Two openings on our vacuum pumping station need closing, and I want one part for both. The first is a spare port in the turbo pump's high-vacuum housing. The second is the oil drain of the backing pump, opened about every 3,000 running hours.

Both are M16 x 1.5 holes through a flat wall, 8.5 mm thick on the turbo pump and 8 mm on the oil box. Each has a counterbore 21.5 mm wide and 1.5 mm deep for a 17 x 2 mm O-ring. Stator rings lie right behind the turbo pump's wall, so nothing may come through it. On that pump the flat ends 13.5 mm from the hole's centre. On the oil box it ends 12.6 mm below the centre, where the casting's edge starts to round off.

The part is rated for 1e-7 mbar and an 80 °C bake in one place, and sees mineral oil near 70 °C in the other. At two per station, that makes 3,000 a year.

The thinner wall sets the length. An 8 mm stub ends flush inside the oil box and 0.5 mm short of the turbo pump's inner wall, so it can't touch the stator rings.

The head is 26 mm across, inside the 27 mm that the turbo pump's flat allows. On the oil box it overhangs the rounded edge by 0.4 mm at the bottom. It laps the counterbore by 2.25 mm, or about 1.8 mm at that one spot, and stops on metal, so the O-ring is always squeezed from 2 to 1.5 mm. A relief 2.5 mm wide under the head lets the threading tool run out, and the head can seat fully.

A pin spanner turns it by two 3 mm holes, 13 mm apart. They are 1.8 mm deep in a 3 mm head, so 1.2 mm of metal remains over the O-ring's groove.

It is turned from 304, with the two holes milled flat-bottomed afterwards, as a drill's point would go 0.9 mm deeper. Bare stainless suits high vacuum and hot oil alike, which lets one part do both jobs.

CAD program (CadQuery, mm):

```python
"""Blank plug."""

import cadquery as cq

PLUG_STUB = 8  # takes all the thread that its wall has
PIN_HOLE = 3, 1.8  # for a pin spanner
STUB_RELIEF = (6.9, -2.5, 0)
PLUG_OUTSIDE = [(6.8, -PLUG_STUB), (8, 1.2 - PLUG_STUB), (8, 0), (13, 0), (13, 2.5), (12.5, 3)]
PLUG_PINS = [(x, 0) for x in (-6.5, 6.5)]

root, z0, z1 = STUB_RELIEF
groove = cq.Workplane("XY", origin=(0, 0, z0)).circle(root + 30).circle(root).extrude(z1 - z0)

plug = (
    cq.Workplane("XZ")
    .polyline([(0, -PLUG_STUB), *PLUG_OUTSIDE, (0, 3)])
    .close()
    .revolve(360, (0, 0, 0), (0, 1, 0))
    .cut(groove)
    .faces(">Z")
    .workplane(origin=(0, 0, 0))
    .pushPoints(PLUG_PINS)
    .hole(*PIN_HOLE)
)

result = plug
```
